Needed: 600 a year of the axle on which a pallet truck's load roller turns, carrying 5.5 kN close to a warehouse floor. From the middle of the roller, two 6204 ball bearings (20 mm bore) lie between 32 and 46 mm on either side, and the lever's two steel cheeks between 47.5 and 62.5 mm, with reamed 20 mm holes; each cheek has a 5 mm cross hole through its thickness's middle, at 55 mm. The axle must slide in from the side through cheeks, bearings and shims, and must not turn or wander afterwards.

Bending is mild: each bearing takes 2.75 kN, 16 mm from the middle of its cheek, which is 44 N m or 56 MPa in a 20 mm bar. Fit and wear decide instead. The axle has to slide through two bearings, so their inner rings sit with a trace of play and can creep under load. I therefore turn it from 42CrMo4, harden it and grind it to 19.99 mm, which keeps that play near 0.01 mm and the surface hard.

It is 125 mm long, flush with the cheeks' outer faces, with 1 mm chamfers to find the bores.

A 5 mm cross hole at 55 mm, at one end only, lines up with the one in that cheek. One spring pin there stops both turning and sliding. The hole lies inside the cheek, outboard of the bearings, so it doesn't weaken the loaded span. With no shoulder or groove, the axle is one plain ground diameter.

The model, in CadQuery:

```python
"""Roller axle."""

import cadquery as cq

PLATE_T = 6
FORK_W = 150
FORK_T = 4
LINK_T = 15
BIG_PIN = 20
BUSH_FLANGE = 1.5
SIDE_PLAY = 1
SPRING_PIN = 5
AXLE_PLAY = 0.01
LINK_GAP = BUSH_FLANGE + SIDE_PLAY
SPINE_X = FORK_W / 2 - FORK_T - PLATE_T / 2
HUB_L = 2 * (SPINE_X - PLATE_T / 2 - LINK_GAP)
LEVER_W = HUB_L
CHEEK_X = (LEVER_W - LINK_T) / 2


def plain_pin(d, length, cross):
    """Both ends alike; cross: where spring pins go through it, along y."""
    pin = cq.Workplane("XY").cylinder(length, d / 2).faces("<Z or >Z").chamfer(1)
    bores = (
        cq.Workplane("XZ")
        .pushPoints([(0, z) for z in cross])
        .circle(SPRING_PIN / 2)
        .extrude(d, both=True)
    )
    return pin.cut(bores)


result = plain_pin(BIG_PIN - AXLE_PLAY, LEVER_W, cross=[CHEEK_X])
```
